Inside a rail vehicle's welded frame, a 22 kg gear motor needs a floor that also ties two upright walls, inner faces at x = ±194 mm, to a neighbouring floor whose edge lies at y = −15 mm (origin at the frame's centre, heights from its lower edge). The gearbox stands at height 8 mm on four M8 screws at x = −95 and 125, y = 228 and 302, and reacts up to 168 N·m about x; two M4 cable clips sit at x = −83.5, y = 20 and 125. Keep clear of the motor (x −70 to 40, y 0 to 215, underside at height 7) and of a chain at x −186 to −150, which dips below height 8 beyond y = 180; 100 are needed a year.

The gearbox seat is 8 mm above the frame's lower edge, so a flat 8 mm plate of S355 fills that height and gives the M8 screws a full diameter of thread. The torque acts across feet 74 mm apart: 168 / 0.074 = 2.3 kN, or 1.1 kN a screw.

The motor hangs 1 mm below the plate's top, so the plate cannot pass under it. The main band starts at y = 216, and a 39 mm wide spine runs down beside the motor, 5 mm clear, to the other floor. The spine also carries the two cable clips.

On the left the chain blocks the direct way to the wall. The band stops at x = −142, 8 mm from the chain, and the plate reaches the wall lower down, between y = 85 and 175, where the chain is still above it. Laser cutting gives this outline in one piece. The holes are tapped while the plate is flat, and then it is welded in.

The part in CadQuery (millimetres):

```python
"""Reducer floor. It keeps clear of the motor, and of the chain where that dips; a spine ties it to the neighbouring floor."""

import cadquery as cq

THIN_PLATE = 8
BULKHEAD_IN = 194
REDUCER_FLOOR_Y = (216, 318)
CONTROL_FLOOR_Y = (-305, -15)
SPINE_X, SPINE_BRACE_Y, CHAIN_RELIEF_X = (-114, -75), (85, 175), -142
TRAVEL_FEET = [(x, y) for x in (-95, 125) for y in (228, 302)]
CLIP_REACH = 11.5
TRUNK_X = -95
TRUNK_CLIP_Y = (20, 125)

TRUNK_CLIP_SCREWS = [(TRUNK_X + CLIP_REACH, y) for y in TRUNK_CLIP_Y]

(near, far), (left, right), brace = REDUCER_FLOOR_Y, SPINE_X, SPINE_BRACE_Y
outline = [
    (BULKHEAD_IN, near),
    (BULKHEAD_IN, far),
    (CHAIN_RELIEF_X, far),
    (CHAIN_RELIEF_X, brace[1]),
    (-BULKHEAD_IN, brace[1]),
    (-BULKHEAD_IN, brace[0]),
    (left, brace[0]),
    (left, CONTROL_FLOOR_Y[1]),
    (right, CONTROL_FLOOR_Y[1]),
    (right, near),
]

floor = (
    cq.Workplane("XY")
    .polyline(outline).close()
    .pushPoints(TRAVEL_FEET).circle(8 / 2)
    .pushPoints(TRUNK_CLIP_SCREWS).circle(4 / 2)
    .extrude(THIN_PLATE)
)

result = floor
```
